Each stator tooth of a 200 V servo motor is a steel stack 70 mm long with a web 6.5 wide, between a shoe at 22.3 mm and a yoke at 35 mm from the motor's axis; this part insulates one flank and half of both ends, and 480,000 are needed a year. It carries 21 turns of 1.05 mm wire in three layers at a pitch of 1.08, inside a slot whose centre line leaves the axis at 15° to the tooth. At the rear the wire's start stands 4.6 to one side of the tooth's middle at 23.8 from the axis, and its finish 6.75 to the other side at 33.55; both must be held there for a circuit board 1.6 thick, which lies 43.5 mm from mid-stack and is located by a 1.7 mm hole 2.8 to the finish's side, at 34.

One mould should serve both flanks, so the piece works either way up: it has a clip for the start at one end and a clip for the finish, with the peg, at the other. Turned end for end on the opposite flank, it brings start, finish and peg all to the rear.

I mould it in flame-retardant PBT with 30% glass, 0.8 thick over the web. The ends are half-round, 4.05 in radius about the middle line of the stack's end faces, so the wire bends smoothly and never meets a steel corner. Two cheeks hold the layers. They reach 5.7 at the shoe and 8.8 at the yoke, short of the slot's centre line at about 6.0 and 9.35.

The mould opens sideways, so the cheeks have 1° of draft. The stack has 0.25 of play at each end, for its thickness varies. The clips are notches as wide as the wire. Alone they would place it but not hold it: 1.05 in 1.05 leaves no pinch, and the mouths are open to the side, where the wire springs. So I have each end glued in and cured before the winder lets go of it. UV-curing acrylic fills the mouth outside the wire, 0.6 long at the start and 0.8 at the finish, and no higher than the face under the board; the lamp reaches it through the open mouth. The wire's nearest bend is at the front, 78 mm from the clip. Copper that yields at 200 N/mm² can push there with at most 200 x 1³ / 6 = 33 N mm, which is 0.4 N at the clip. At the start, the smaller of the two, the glue grips two walls of 0.6 x 0.9, or 1.1 mm², and holds 2 N at a cautious 2 N/mm². The peg is 1.6 across and stands out 2.6, through the board.

The part in FreeCAD (millimetres):

```python
"""Insulator half. Lies on one flank of a tooth and reaches round both its ends; z = 0 is the middle of the stack.

The other flank's half is turned end for end, so the coil's start, its finish and the peg all stand at the rear."""

import math
import FreeCAD as App
import Part
from FreeCAD import Vector

HALF = 45  # how far the cuts along the tooth run: from the motor's axis to beyond the yoke's face
STACK_L = 70
TOOTH_W = 6.5
SHOE_BACK = 22.3
YOKE_FACE = 35
LINER, LINER_DRAFT, LINER_PLAY, STACK_PLAY, LINER_END = 0.8, 1, 0.1, 0.25, 8.5
LINER_INNER, LINER_OUTER = 5.7, 8.8  # reach of the insulator's two cheeks
CLIP_T, CLIP_FINGER, CLIP_REACH = 1.05, 0.8, 1.3  # the clips that place a coil's two ends; glue holds them
RING_PEG_D, RING_PEG_X, RING_PEG_Y = 1.6, 2.8, 34  # the peg that locates the circuit board
ENAMEL = 0.025  # on the magnet wire
WIRE_D = 1
WIRE_PITCH = 1.08
OUTER_TURN = 33.55
LAYERS = ((9, 0), (0, 6), (4, 0))  # 21 turns; the first and last place of each layer, counted from the yoke
BOARD_T = 1.6
COIL_TAIL = 0.8


def lean(height, angle):
    return height * math.tan(math.radians(angle))


def outline(corners):
    """A face through corners (x, y, z)."""
    points = [Vector(*corner) for corner in corners]
    return Part.Face(Part.makePolygon(points + points[:1]))


def slot(start, finish, width, depth):
    """A round-ended bar: the slot between two centres, extruded along the vector depth."""
    along = (finish - start).normalize() * (width / 2)
    across = depth.cross(along).normalize() * (width / 2)
    edges = [
        Part.LineSegment(start + across, finish + across).toShape(),
        Part.Arc(finish + across, finish + along, finish - across).toShape(),
        Part.LineSegment(finish - across, start - across).toShape(),
        Part.Arc(start - across, start - along, start + across).toShape(),
    ]
    return Part.Face(Part.Wire(edges)).extrude(depth)


WEB_FACE = TOOTH_W / 2 + LINER


def cheek(y, way, reach):
    """Section of one cheek of the insulator, which opens away from the coil: its root and tip on the iron's side, then on the coil's."""
    root = y - way * lean(WEB_FACE, LINER_DRAFT)
    return [(x, root + way * (lean(x, LINER_DRAFT) - t)) for x, t in ((0, 0), (reach, 0), (reach, LINER), (0, LINER))]


CHEEKS = [cheek(YOKE_FACE - LINER_PLAY, 1, LINER_OUTER), cheek(SHOE_BACK + LINER_PLAY, -1, LINER_INNER)]


def coil_legs():
    """(x, y) of each straight run of the wire, in the order of winding: from the shoe to the yoke, in again, and out."""
    legs = []
    for layer, (first, last) in enumerate(LAYERS):
        way = 1 if last > first else -1
        runs = [(side * (WEB_FACE + WIRE_PITCH * (layer + 0.5)), OUTER_TURN - k * WIRE_PITCH) for k in range(first, last + way, way) for side in (1, -1)]
        at_cheek = legs and legs[-1][1] == runs[0][1]  # there the wire climbs within one turn
        legs = legs[:-1] + runs[1:] if at_cheek else legs + runs
    return legs


COIL_START, COIL_FINISH = coil_legs()[0], coil_legs()[-1]
ENAMELLED_D = WIRE_D + 2 * ENAMEL


def insulator_ends(reach):
    """Seen along the tooth: what lies between the insulator's two drafted ends."""
    tip = STACK_L / 2 + LINER_END
    return outline([(0, 0, -tip), (reach, 0, lean(reach, LINER_DRAFT) - tip), (reach, 0, tip - lean(reach, LINER_DRAFT)), (0, 0, tip)])


end, tip = STACK_L / 2 + STACK_PLAY, STACK_L / 2 + LINER_END
cheeks = [outline([(x, y, -tip) for x, y in corners]).extrude(Vector(0, 0, 2 * tip)) for corners in CHEEKS]

y0, y1 = CHEEKS[1][0][1] + LINER / 2, CHEEKS[0][0][1] - LINER / 2
web = slot(Vector(0, y0, -STACK_L / 2), Vector(0, y0, STACK_L / 2), 2 * WEB_FACE, Vector(0, y1 - y0, 0))
web = web.common(Part.makeBox(HALF, HALF, 2 * HALF, Vector(0, 0, -HALF)))
insulator = cheeks[0].multiFuse([cheeks[1], web])

# both round ends are cored from the joint face
y0, y1 = CHEEKS[1][0][1] + LINER, CHEEKS[0][0][1] - LINER
core = slot(Vector(0, y0, -STACK_L / 2), Vector(0, y0, STACK_L / 2), TOOTH_W, Vector(0, y1 - y0, 0))
rib = end + LINER + 2 * LINER_PLAY
core = core.cut(Part.makeBox(TOOTH_W, HALF, 2 * rib, Vector(-TOOTH_W / 2, 0, -rib)))
insulator = insulator.cut(core)

# the room for the stack
room = outline([(0, 0, -end - LINER_PLAY), (TOOTH_W / 2, 0, -end), (TOOTH_W / 2, 0, end), (0, 0, end + LINER_PLAY)])
insulator = insulator.cut(room.extrude(Vector(0, HALF, 0)))

# a clip on the inner cheek takes the coil's start, one on the outer cheek its finish
for (x, y), corners, way in ((COIL_START, CHEEKS[1], 1), (COIL_FINISH, CHEEKS[0], -1)):
    reach, root, edge = min(corners[1][0], abs(x) + CLIP_REACH), corners[0][1] + way * LINER / 2, y + way * (ENAMELLED_D / 2 + CLIP_FINGER)
    side = [(0, tip - CLIP_T), (reach, tip - CLIP_T + lean(reach, LINER_DRAFT / 2)), (reach, tip), (0, tip)]
    clip = outline([(u, root, way * z) for u, z in side]).extrude(Vector(0, edge - root, 0))
    notch = slot(Vector(abs(x), y, way * tip), Vector(2 * reach - abs(x), y, way * tip), ENAMELLED_D, Vector(0, 0, -way * 2 * CLIP_T))
    insulator = insulator.fuse(clip).cut(notch)

insulator = insulator.common(insulator_ends(LINER_OUTER + 1).extrude(Vector(0, HALF, 0)))

peg_l = CLIP_T / 2 + BOARD_T + COIL_TAIL + 0.2
peg_end = CLIP_T / 2 - tip - peg_l
peg = Part.makeCylinder(RING_PEG_D / 2, peg_l, Vector(RING_PEG_X, RING_PEG_Y, peg_end))
peg = peg.makeChamfer(0.3, [e for e in peg.Edges if abs(e.CenterOfMass.z - peg_end) < 0.01])

result = insulator.fuse(peg).removeSplitter()
Part.show(result)
```
